Between a CF63 port and its window, which shows a 62 mm view, a hand-turned flap must keep vapour off the glass; 24 a year are needed of the body that carries it and seals to both neighbours with copper gaskets. The flap hangs on the 4 mm shaft of a bought magnetic rotary feedthrough, midway between the two seal faces and 28 mm off the port's axis. The feedthrough's 8 mm neck, with a spigot 5.9 mm across and 3 mm long, is welded on 46.5 mm to one side of the axis, and the shaft ends 23 mm beyond the axis on the other; the shaft must turn freely after bakes at 200 °C, in vacuum and without grease.

The body is a double-sided CF63 flange: 114 mm across, 17.5 mm thick, with a knife edge and leak-test grooves on each face. Eight plain 8.4 mm holes let one set of bolts clamp window, flange and port together. I turn it from 316L, which suits the feedthrough's weld. The 66 mm bore is wider than the view.

The shaft's hole runs crosswise at mid thickness, between two bolt holes, and keeps about 4 mm of metal to each gasket recess. At 6 mm it leaves the shaft 1 mm clear all round, so dry steel never rubs on steel; the feedthrough's own bearings guide it. The hole goes on into the far wall and ends 2 mm past the shaft's tip.

A flat 9 mm seat takes the neck squarely. From there the recess flares at 40° a side, because the seat lies below the rim and the weld must be reached all round.

CAD program (FreeCAD, mm):

```python
"""Flap flange CF63."""

import math
import FreeCAD as App
import Part
from FreeCAD import Vector

od, thick, bolts, hole, circle = 114, 17.5, 8, 8.4, 92.2
recess, knife, tube, wall = 82.5, 77.2, 70, 2
KNIFE_TIP, KNIFE_FLOOR, KNIFE_BACK, KNIFE_ANGLE, KNIFE_ROOT = 0.65, 1.2, 0.3, 20, 0.5
LEAK_W, LEAK_DEEP = 2.5, 0.5  # two grooves let the test gas reach the gasket
FLANGE_EDGE = 0.8
KNOB_NECK_L = 23.5
KNOB_BORE = 6
KNOB_SEAT_D = 9
KNOB_FLARE = 40
KNOB_SHAFT_L = 93
rise, knob = 28, 70  # shaft and knob off the axis
X, Z = Vector(1, 0, 0), Vector(0, 0, 1)


def tan(angle):
    return math.tan(math.radians(angle))


def circle_of(d, count):
    """A bolt circle whose holes straddle the x axis."""
    angles = [math.radians((k + 0.5) * 360 / count) for k in range(count)]
    return [Vector(d / 2 * math.cos(a), d / 2 * math.sin(a), 0) for a in angles]


def round_blank(d, thick, edge):
    blank = Part.makeCylinder(d / 2, thick)
    return blank.makeChamfer(edge, [e for e in blank.Edges if isinstance(e.Curve, Part.Circle)])


def knife_room():
    """The gasket recess, sunk toward +z."""
    tip, side = knife / 2, recess / 2
    slope = math.radians(KNIFE_ANGLE)
    top = KNIFE_TIP + (side - tip) * tan(KNIFE_ANGLE)
    # the root fillet touches the recess wall and the sloping side of the knife
    centre = Vector(side - KNIFE_ROOT, 0, top - KNIFE_ROOT * (math.tan(slope) + 1 / math.cos(slope)))
    middle = math.radians(45 + KNIFE_ANGLE / 2)
    on_wall = centre + Vector(KNIFE_ROOT, 0, 0)
    on_arc = centre + Vector(KNIFE_ROOT * math.cos(middle), 0, KNIFE_ROOT * math.sin(middle))
    on_slope = centre + Vector(-KNIFE_ROOT * math.sin(slope), 0, KNIFE_ROOT * math.cos(slope))
    lines = Part.makePolygon([
        on_slope,
        Vector(tip, 0, KNIFE_TIP),
        Vector(tip - KNIFE_BACK, 0, KNIFE_FLOOR),
        Vector(0, 0, KNIFE_FLOOR),
        Vector(0, 0, 0),
        Vector(side, 0, 0),
        on_wall,
    ])
    root = Part.Arc(on_wall, on_arc, on_slope).toShape()
    section = Part.Face(Part.Wire(lines.Edges + [root]))
    return section.revolve(Vector(0, 0, 0), Z, 360)


# The flange's origin is its middle
flange = round_blank(od, thick, FLANGE_EDGE).translated(Vector(0, 0, -thick / 2))

# Seal faces on both sides
leak = Part.makeBox(2 * od, LEAK_W, LEAK_DEEP, Vector(-od, -LEAK_W / 2, 0))
for tool in (leak, knife_room()):
    low = tool.translated(Vector(0, 0, -thick / 2))
    flange = flange.cut(low)
    flange = flange.cut(low.rotated(Vector(0, 0, 0), X, 180))

for p in circle_of(circle, bolts):
    flange = flange.cut(Part.makeCylinder(hole / 2, thick, p - Vector(0, 0, thick / 2)))

flange = flange.cut(Part.makeCylinder((tube - 2 * wall) / 2, 2 * thick, Vector(0, 0, -thick)))

# Knob seat and shaft bore, along x
flange = flange.cut(Part.makeCone(
    KNOB_SEAT_D / 2, KNOB_SEAT_D / 2 + KNOB_NECK_L * tan(KNOB_FLARE), KNOB_NECK_L,
    Vector(knob - KNOB_NECK_L, rise, 0), X))
flange = flange.cut(Part.makeCylinder(
    KNOB_BORE / 2, KNOB_SHAFT_L + 2, Vector(knob - KNOB_SHAFT_L - 2, rise, 0), X))

result = flange.removeSplitter()
Part.show(result)
```
